A toy robot's eyes are lit from behind by one small lamp per pupil. Without something in between, the child would see a bright dot.

- Spread the light over a round-ended opening of 10.3 × 13.3 mm.
- Seat: a flat ledge round that opening, in a pocket of 12.4 × 15.4 mm, entered from the lamp's side.
- The lamp's board is 9.5 mm behind the ledge.
- It is placed by hand and must drop in without forcing.
- No load but its own weight and the shock of an 850 mm drop.
- 400,000 a year.

A flat piece that only scatters light does not need a mould. I cut it from 0.3 mm PET film, which is cheap in these numbers and stiff enough to lie flat over a 13 mm opening.

The outline is a round-ended slot of 11.9 × 14.9 mm. That leaves just over 0.2 mm to the pocket all round, so it drops in by hand. It still overlaps the ledge by 0.8 mm on every side, which gives the cement a seat and covers the edge of the opening against stray light. The shape is the same either way up and either way round, so it cannot be fitted wrongly.

CAD program (CadQuery, mm):

```python
"""Pupil diffuser."""

import cadquery as cq

PUPIL = (5.2, 6.7)
CELL_LEDGE = 0.9
FILM = 0.3


def pupil(grow=0.0):
    return cq.Workplane("XY").slot2D(2 * (PUPIL[1] + grow), 2 * (PUPIL[0] + grow), 90)


result = pupil(CELL_LEDGE - 0.15).extrude(FILM)
```
